This part holds a rover's battery on top of the deck. Datum: a point on the deck's top; x to port, y aft.
- Pack: 136 x 47 x 28 mm, up to 2 longer, 0.48 kg, centred at x = 7 on a 0.25 film. It slides in from port, and comes out by hand without tools. Its leads leave at port.
- A foam pad, 90 x 30 x 5, presses on it; it wants 25 to 30% squeeze and then pushes with about 52 N.
- It also carries a socket for the pack's JST XH plug, 9.6 x 17, facing port, with a board of 14 x 17 x 0.8 behind it. The board's five wires enter the deck at (33.5, 26.6).
- The 3 mm deck has 2.5 holes at y = 26.5 with x = -54, 0, 42, and at y = -26.5 with x = -54, 0, 54.
- A power plug stands ahead of y = -31.5.
- Spray and rough hands; 80 a year.

A tunnel with a spring catch, a socket housing and a wire duct suits sintered PA12: one piece, no mould, and tough enough to flex.

The walls are 5 thick and leave a bay 48 wide and 31 high. The roof has a recess 0.8 deep for the pad, which leaves it 3.55 of its 5, a squeeze of 29%. At starboard a bumper only 12 high stops the pack, and a thumb pushes it out over the top.

At port a blade 2 thick in the aft wall carries a hook that reaches 5 into the bay, 139 from the bumper. The pack pushes it aside by a 40 degree ramp. Bent by the full 5 over 29 mm, the blade strains 1.8%. The pocket's outer wall, 1.8 away, stops rough fingers from bending it further.

The socket's board slides into a slot of 2.4 inside the same wall, and a duct leads its wires down to the deck. Six blind pilot holes take screws from below.

The model, in CadQuery:

```python
"""Battery cover."""

from math import radians, tan
import cadquery as cq

PRINT_PLAY = 0.3
PILOT = {1.7: 1.35, 2.2: 1.75}  # for thread-forming screws
BATTERY, BATTERY_X = (136, 47, 28), 7
BATTERY_END = BATTERY_X + BATTERY[0] / 2
COVER_L = 122
COVER_W = 58
COVER_H = 33.5
COVER_WALL = 5
COVER_ROOF = 2.5
COVER_HOLES = [(x, s * (COVER_W - COVER_WALL) / 2) for s, last in ((1, 42), (-1, 54)) for x in (-54, 0, last)]
PAD = (90, 30, 5)
PAD_RECESS = 0.8
BAY_L, BUMPER_H = 139, 12  # a pack of up to 138 x 47.5 x 28 lies between the cover's bumper and its catch; a higher one would crush the pad
CATCH_ROOT, CATCH_BLADE, CATCH_T, CATCH_GAP, CATCH_Z, CATCH_H = 46, 24, 2, 1.8, 0.5, 6.5  # spring blade in the cover's aft wall, under the balance plug
HOOK_X, HOOK_REACH, HOOK_T, HOOK_RAMP, HOOK_UNDERCUT = BATTERY_END, 5, 3.5, 40, 10  # ramp and undercut in degrees
BUMPER_X = HOOK_X - BAY_L
BALANCE_AT, BALANCE_SIZE = (COVER_L / 2, 30.3, 17), (9.6, 17)  # JST XH, five ways
TAP_BOARD = (14, 17)
TAP_SLOT_W = 2.4
DUCT_AT, DUCT_L = (33.5, 26.6), 7.4


def catch_outline():
    """y = 0 is the bay's aft wall. The pack's corner pushes the hook aside by its ramp; a finger does so with 4 N, which strains the blade by 1.6%."""
    blade, throat = CATCH_ROOT + CATCH_BLADE, HOOK_X + HOOK_REACH * tan(radians(HOOK_UNDERCUT))
    nose = HOOK_X + 1.5
    tip = nose + (HOOK_REACH + 1) / tan(radians(HOOK_RAMP))
    points = [(CATCH_ROOT - 1, 0), (throat, 0), (HOOK_X, -HOOK_REACH), (nose, -HOOK_REACH), (tip, 1), (tip, HOOK_T), (blade + 5, HOOK_T), (blade, CATCH_T), (CATCH_ROOT - 1, CATCH_T)]
    hook = cq.selectors.BoxSelector((HOOK_X - 1, -HOOK_REACH - 1, -1), (tip + 1, HOOK_T + 1, 1))
    return cq.Sketch().polygon(points + points[:1]).vertices(hook).fillet(0.6).reset()


end, y, z = BALANCE_AT
wall, slot_y, slot_from = COVER_W / 2 - COVER_WALL, y - (BALANCE_SIZE[0] + PRINT_PLAY) / 2, DUCT_AT[0] - DUCT_L / 2
housing = (  # of the balance socket
    cq.Workplane("XY")
    .box(9, BALANCE_SIZE[0] + 3, BALANCE_SIZE[1] + 4)
    .translate((end - 4.5, y, z))
    .edges("<X or |X")
    .fillet(1.5)
)
bumper = (  # over which a thumb pushes the pack out
    cq.Workplane("XY")
    .box(6, COVER_W - COVER_WALL, BUMPER_H, centered=(False, True, False))
    .translate((BUMPER_X - 2, 0, 0))
)
bay = (
    cq.Workplane("XY")
    .box(BAY_L, COVER_W - 2 * COVER_WALL, COVER_H - COVER_ROOF, centered=(False, True, False))
    .translate((BUMPER_X, 0, 0))
)
pad_seat = (
    cq.Workplane("XY")
    .box(PAD[0] + 1, PAD[1] + 1, PAD_RECESS, centered=(True, True, False))
    .edges("|Z")
    .fillet(10.5)
    .translate((BATTERY_X, 0, COVER_H - COVER_ROOF))
)
cover = (
    cq.Workplane("XY")
    .box(COVER_L, COVER_W, COVER_H, centered=(True, True, False))
    .edges("|X and >Z")
    .fillet(2)
    .union(housing)
    .union(bumper)
    .cut(bay)
    .cut(pad_seat)
    .faces(">X")
    .edges(cq.selectors.BoxSelector((end - 1, -wall - 0.01, 1), (end + 1, wall + 0.01, COVER_H - 1)))
    .chamfer(0.4)
)

socket = (
    cq.Workplane("XY")
    .box(15, BALANCE_SIZE[0] + PRINT_PLAY, BALANCE_SIZE[1] + PRINT_PLAY)
    .translate(BALANCE_AT)
)
tap_slot = (  # slot of the tap board; its round end turns the board's wires down the duct
    cq.Workplane("XY")
    .box(end - slot_from, TAP_SLOT_W, TAP_BOARD[1] + PRINT_PLAY, centered=(False, False, True))
    .edges("|Y and <X and >Z")
    .fillet(12)
    .translate((slot_from, slot_y, z))
)
duct = (
    cq.Workplane("XY")
    .box(DUCT_L, TAP_SLOT_W, z + 2, centered=(True, False, True))
    .translate((DUCT_AT[0], slot_y, 0))
)
cover = cover.cut(socket).cut(tap_slot.union(duct))

pocket = (  # pocket of the catch, whose outer wall stops it from being bent too far
    cq.Workplane("XY")
    .box(CATCH_BLADE, 1 + CATCH_T + CATCH_GAP, CATCH_H + 2 * CATCH_Z, centered=False)
    .edges("|Z")
    .fillet(0.8)
    .translate((CATCH_ROOT, wall - 1, 0))
)
catch = cq.Workplane("XY", origin=(0, wall, CATCH_Z)).placeSketch(catch_outline()).extrude(CATCH_H)
cover = (
    cover.cut(pocket)
    .union(catch)
    .edges(cq.selectors.NearestToPointSelector((CATCH_ROOT, wall + CATCH_T, CATCH_Z + CATCH_H / 2)))
    .fillet(0.8)
)

holes = cq.Workplane("XY").pushPoints(COVER_HOLES).circle(PILOT[2.2] / 2).extrude(7.3)
result = cover.cut(holes)
```
